This is the frame of a micro servo: it locates motor, sensor and gears, and it sits in a 23.5 x 12.5 mm pocket in damp air. Measure x from mid-length and heights from the motor's front face. The motor (8 x 10 x 12 mm, boss 3.2 x 0.7) is at x = 5.65, with its 2.9 mm pinion reaching 1.9 up; the sensor (9 mm across, square toward the motor, boss 3.0 x 0.6, with a 1.5 mm shaft up into the output) is at -5.3. Gear pins of 1 mm stand at 0.7 and 5.95; the first carries wheels of 8.1 mm from 1.05 up and 8.68 mm from 5.35 up, the second a gear from 4.15 up. The output's 2.6 mm journal starts at 3.5 above the sensor, over a 0.25 mm thrust washer, and its stop pin (1.2 mm, radius 3.15, tip at 4.3), which points away from the motor at mid-travel, must halt 95 degrees each way against 54 N. The top cover's 20.9 x 10.2 mm mouth sits at 1.8; the bottom cover's 21.3 x 10.3 mm mouth at -9.9, with a circuit board's top at -12.2. Four 1.2 mm screws pass at x = ±9.9, y = ±4.4. Yearly need: 200,000.

Every gear centre depends on this piece, so one moulding carries the seats of motor, sensor, pins and output. PBT-GF30 hardly swells in damp, which keeps the centres. Walls are 0.85 mm and the deck 0.9 mm, with 0.5° draft.

The second gear pin is only 0.3 mm from the motor's axis, so it can't go down into the deck. A 5 mm hood over the motor pinion carries it in a hole 1.55 mm deep, and is open on the side where the first wheel meshes. A 4.6 mm turret, bored 2.65, guides the output's journal.

The two stop posts are the ends of one wall, tied to the turret and the side lips, because a free post would take the 54 N in bending at its foot. Lips with 0.02 mm of play a side locate the top cover. Below, ribs beside motor and sensor run on as six legs, which locate the bottom cover and end 0.1 mm above the board, so it can't lift.

CAD program (FreeCAD, mm):

```python
"""Middle case. z = 0 is the underside of the whole servo, 15 mm below the motor's front face."""

import FreeCAD as App
import Part
from FreeCAD import Vector
from math import cos, radians, tan

CASE_L, CASE_W, CASE_R = 23.0, 12.0, 0.8  # at the lower seam
LOWER_SEAM = 5.1
UPPER_SEAM = 16.8
DRAFT = 0.5
WALL = 0.85
PLAY, END_PLAY, CHAMFER = 0.05, 0.1, 0.3  # round and over what drops into the mouldings, and its lead-in
SEAT_PLAY = 0.02  # at the lips and pilots that set the gears' centres
ROOT_R = 0.25
CHAMBER_L = 20.9
CHAMBER_W = 10.2
SCREW_X = 9.9
SCREW_Y = 4.4
SCREW_HOLE_D = 1.4
DECK_HOLE_D = 1.3
SCREW_SPOTS = [(sx * SCREW_X, sy * SCREW_Y) for sx in (-1, 1) for sy in (-1, 1)]
MODULE = 0.3
STAGES = [(7, 26, 0.4, -0.6), (7, 28, 0.45, -0.6), (7, 28, 0.45, -0.6), (9, 31, 0.25, -0.4)]  # teeth of pinion and wheel, then their profile shifts, which this piece doesn't need
CENTRES = [MODULE * (pinion + wheel) / 2 for pinion, wheel, *_ in STAGES]
OUTPUT_X = -5.3
PIN_A_X = OUTPUT_X + CENTRES[3]
PIN_B_X = PIN_A_X + CENTRES[2]
MOTOR_X = PIN_A_X + CENTRES[0]
WHEEL_Z = {1: 16.05, 2: 19.25, 3: 20.35}  # undersides
PINION_PROUD = 0.1
LEAD_IN = 0.1  # chamfer on gears and bores
PIN_D = 1.0
PIN_A_Z = 14.4
PIN_B_Z = 17.55
PIN_PRESS = 0.01  # each pin is pressed to the floor of its hole in the middle case, and the cover's hole slips over its top
HUB_Z = 18.5
HUB_D = 2.6
HUB_PLAY = 0.05
STOP_R = 3.15
STOP_PIN_Z = 19.3
STOP_PIN_D = 1.2
STOP_ANGLE = 95
WASHER_T = 0.25
DECK_Z, DECK_TOP = 15.0, 15.9
LIP_T, LIP_TOP, SIDE_LIP_L, END_LIP_L = 0.8, 17.8, 15.0, 5.2
HOOD_D, HOOD_CEILING, HOOD_TOP, WHEEL_ROOM_D = 5.0, 17.05, WHEEL_Z[2] - PINION_PROUD - PLAY, 8.3
TURRET_D, TURRET_TOP, WASHER_Z = 4.6, 20.1, HUB_Z - WASHER_T - END_PLAY  # the output's lower bearing, and the floor of its bore
POST_L, POST_OUT = 3.0, 4.7  # the stops, tied to the turret and the side lips
POST_X = OUTPUT_X - STOP_R * cos(radians(STOP_ANGLE)) + STOP_PIN_D / 2 - (STOP_PIN_Z - DECK_TOP) * tan(radians(DRAFT))  # at their foot
PARTITION_H, PIN_BOSS_D, PIN_BOSS_Z = 2.8, 2.6, 13.6
RIB_T, END_RIB_Y = 0.9, 2.5
KEY_RIB_X, KEY_RIB_H = -2.4, 2.8
MOTOR_FLATS = 8.0
MOTOR_BOSS_D = 3.2
POT_D = 9.0
POT_BOSS_D = 3.0
POT_BOSS_H = 0.6
POT_SHAFT_D = 1.5
DECK_HOLES = [(MOTOR_X, MOTOR_BOSS_D + SEAT_PLAY, HOOD_CEILING), (OUTPUT_X, POT_BOSS_D + SEAT_PLAY, DECK_Z + POT_BOSS_H + END_PLAY),
              (OUTPUT_X, POT_SHAFT_D + CHAMFER, WASHER_Z)]  # x, diameter, upper end
BOARD_T = 0.8
BOARD_Z = 2.0


def box(length, width, height, x, y, z):
    """A box that stands on z, centred on x and y."""
    return Part.makeBox(length, width, height, Vector(x - length / 2, y - width / 2, z))


def drafted_box(length, width, height, lean_x, lean_y):
    """A box that stands on the origin, and whose sides lean in by the given amounts at its top."""
    wedge = Part.makeWedge(-length / 2, 0, -width / 2, -width / 2 + lean_y, -length / 2 + lean_x,
                           length / 2, height, width / 2, width / 2 - lean_y, length / 2 - lean_x)
    return wedge.rotated(Vector(0, 0, 0), Vector(1, 0, 0), 90)


def rounded_box(length, width, radius, height):
    """A drafted box with conical corners; its size and radius are those at its foot."""
    lean = height * tan(radians(DRAFT))
    parts = [drafted_box(length - 2 * radius, width, height, 0, lean)]
    for angle, sx, sy in ((0, 1, 1), (90, -1, 1), (180, -1, -1), (270, 1, -1)):
        corner = Part.makeCone(radius, radius - lean, height, Vector(0, 0, 0), Vector(0, 0, 1), 90)
        corner = corner.rotated(Vector(0, 0, 0), Vector(0, 0, 1), angle)
        parts.append(corner.translated(Vector(sx * (length / 2 - radius), sy * (width / 2 - radius), 0)))
    return drafted_box(length, width - 2 * radius, height, lean, 0).multiFuse(parts).removeSplitter()


def bore(d, depth, mouth=CHAMFER):
    """A hole that runs up from z = 0, with a lead-in at its mouth."""
    lead_in = Part.makeCone(d / 2 + mouth / 2, d / 2, mouth)
    return Part.makeCylinder(d / 2, depth).fuse(lead_in).removeSplitter()


def bore_down(d, depth, mouth, x, z):
    """The same hole, running down from z."""
    return bore(d, depth, mouth).rotated(Vector(0, 0, 0), Vector(1, 0, 0), 180).translated(Vector(x, 0, z))


def inner_room(z, length, width, height, boss_d):
    """The inside of a case part, between its four screw bosses."""
    bosses = [Part.makeCylinder(boss_d / 2, height, Vector(x, y, z)) for x, y in SCREW_SPOTS]
    room = box(length, width, height, 0, 0, z)
    for boss in bosses:
        room = room.cut(boss)
    return room.makeFillet(2 * ROOT_R, [e for e in room.Edges if e.BoundBox.ZLength > height / 2])


def wheel_room():
    """The way down for the first wheel, past the hood, the lips, the turret and the stop posts."""
    height = TURRET_TOP - DECK_TOP
    return Part.makeCone(WHEEL_ROOM_D / 2, WHEEL_ROOM_D / 2 + height * tan(radians(DRAFT)), height, Vector(PIN_A_X, 0, DECK_TOP))


room_l, room_w = CASE_L - 2 * WALL, CASE_W - 2 * WALL
lip_l, lip_w = CHAMBER_L - 2 * SEAT_PLAY, CHAMBER_W - 2 * SEAT_PLAY
depth = DECK_Z - LOWER_SEAM
lean = depth * tan(radians(DRAFT))
end_rib_x = MOTOR_X + MOTOR_FLATS / 2 + PLAY / 2 + lean
partition_x = MOTOR_X - MOTOR_FLATS / 2 - PLAY - RIB_T / 2 - lean

case = rounded_box(CASE_L, CASE_W, CASE_R, UPPER_SEAM - LOWER_SEAM).translated(Vector(0, 0, LOWER_SEAM))

# room for motor and sensor; the screws run up its corners
room = rounded_box(room_l, room_w, 2 * ROOT_R, depth)
room = room.makeFillet(ROOT_R, [e for e in room.Edges if e.CenterOfMass.z > depth - 0.01])
case = case.cut(room.translated(Vector(0, 0, LOWER_SEAM)))

# two ribs at each end and one at each side
ribs = [(sx * (end_rib_x + room_l / 2 + ROOT_R) / 2, sy * END_RIB_Y, room_l / 2 + ROOT_R - end_rib_x, RIB_T)
        for sx in (-1, 1) for sy in (-1, 1)]
ribs += [(partition_x, sy * (room_w - RIB_T + ROOT_R) / 2, RIB_T, RIB_T + ROOT_R) for sy in (-1, 1)]  # x, y, length, width
case = case.multiFuse([drafted_box(length, width, depth, -lean, -lean).translated(Vector(x, y, LOWER_SEAM))
                       for x, y, length, width in ribs]).removeSplitter()

# the ribs run on as legs, which locate the bottom cover and keep the board from lifting
leg_z = BOARD_Z + BOARD_T + END_PLAY
leg_h = LOWER_SEAM - leg_z
leg_room = box(room_l - 2 * PLAY, room_w - 2 * PLAY, leg_h, 0, 0, leg_z)
legs = []
for x, y, length, width in ribs:
    leg = leg_room.common(box(length, width, leg_h, x, y, leg_z))
    outer = [e for e in leg.Edges if e.CenterOfMass.z < leg_z + 0.01
             and (abs(e.CenterOfMass.x) > room_l / 2 - 2 * PLAY or abs(e.CenterOfMass.y) > room_w / 2 - 2 * PLAY)]
    legs.append(leg.makeChamfer(ROOT_R, outer))
case = case.multiFuse(legs).removeSplitter()

# partition with the boss of pin A, and the ribs that key the sensor
partition = box(RIB_T, room_w, PARTITION_H, partition_x, 0, DECK_Z - PARTITION_H)
pin_boss = Part.makeCylinder(PIN_BOSS_D / 2, DECK_Z - PIN_BOSS_Z, Vector(PIN_A_X, 0, PIN_BOSS_Z))
pin_boss = pin_boss.cut(box(PIN_BOSS_D, PIN_BOSS_D, DECK_Z - PIN_BOSS_Z, partition_x + PIN_BOSS_D / 2, 0, PIN_BOSS_Z))
key_ribs = [box(RIB_T, RIB_T, KEY_RIB_H, KEY_RIB_X, sy * (POT_D + 2 * PLAY + RIB_T) / 2, DECK_Z - KEY_RIB_H) for sy in (-1, 1)]
case = case.multiFuse([partition, pin_boss] + key_ribs).removeSplitter()

# gear tray, and the lips that locate the top cover
tray = inner_room(DECK_TOP, lip_l - 2 * LIP_T, lip_w - 2 * LIP_T, UPPER_SEAM - DECK_TOP, SCREW_HOLE_D + 2 * WALL)
tray = tray.makeFillet(ROOT_R, [e for e in tray.Edges if e.CenterOfMass.z < DECK_TOP + 0.01])
case = case.cut(tray)
lips = []
for s in (-1, 1):
    for lip in (box(SIDE_LIP_L, LIP_T, LIP_TOP - UPPER_SEAM, 0, s * (lip_w - LIP_T) / 2, UPPER_SEAM),
                box(LIP_T, END_LIP_L, LIP_TOP - UPPER_SEAM, s * (lip_l - LIP_T) / 2, 0, UPPER_SEAM)):
        outer = [e for e in lip.Edges if e.CenterOfMass.z > LIP_TOP - 0.01
                 and (abs(e.CenterOfMass.x) > lip_l / 2 - PLAY or abs(e.CenterOfMass.y) > lip_w / 2 - PLAY)]
        lips.append(lip.makeChamfer(CHAMFER, outer))
case = case.multiFuse(lips).removeSplitter()

# hood over the motor pinion, which carries pin B; turret for the output's hub
towers = []
for x, d, top in ((MOTOR_X, HOOD_D, HOOD_TOP), (OUTPUT_X, TURRET_D, TURRET_TOP)):
    height = top - DECK_TOP
    towers.append(Part.makeCone(d / 2, d / 2 - height * tan(radians(DRAFT)), height, Vector(x, 0, DECK_TOP)))

# a wall from lip to lip, whose two ends are the stop posts
post_h = TURRET_TOP - DECK_TOP
post_lean = post_h * tan(radians(DRAFT))
posts = drafted_box(POST_L, 2 * POST_OUT, post_h, post_lean, post_lean).translated(Vector(POST_X + POST_L / 2, 0, DECK_TOP))
case = case.multiFuse(towers + [posts]).removeSplitter()
case = case.cut(wheel_room())

# holes for motor, sensor, screws, pins and the hub
for x, d, top in DECK_HOLES:
    case = case.cut(bore(d, top - DECK_Z).translated(Vector(x, 0, DECK_Z)))
for x, y in SCREW_SPOTS:
    case = case.cut(Part.makeCylinder(DECK_HOLE_D / 2, UPPER_SEAM - LOWER_SEAM, Vector(x, y, LOWER_SEAM)))
for x, top, end in ((PIN_A_X, DECK_TOP, PIN_A_Z), (PIN_B_X, HOOD_TOP, PIN_B_Z)):
    case = case.cut(bore_down(PIN_D - PIN_PRESS, top - end, LEAD_IN, x, top))
case = case.cut(bore_down(HUB_D + HUB_PLAY, TURRET_TOP - WASHER_Z, 2 * LEAD_IN, OUTPUT_X, TURRET_TOP))

result = case.removeSplitter()
Part.show(result)
```
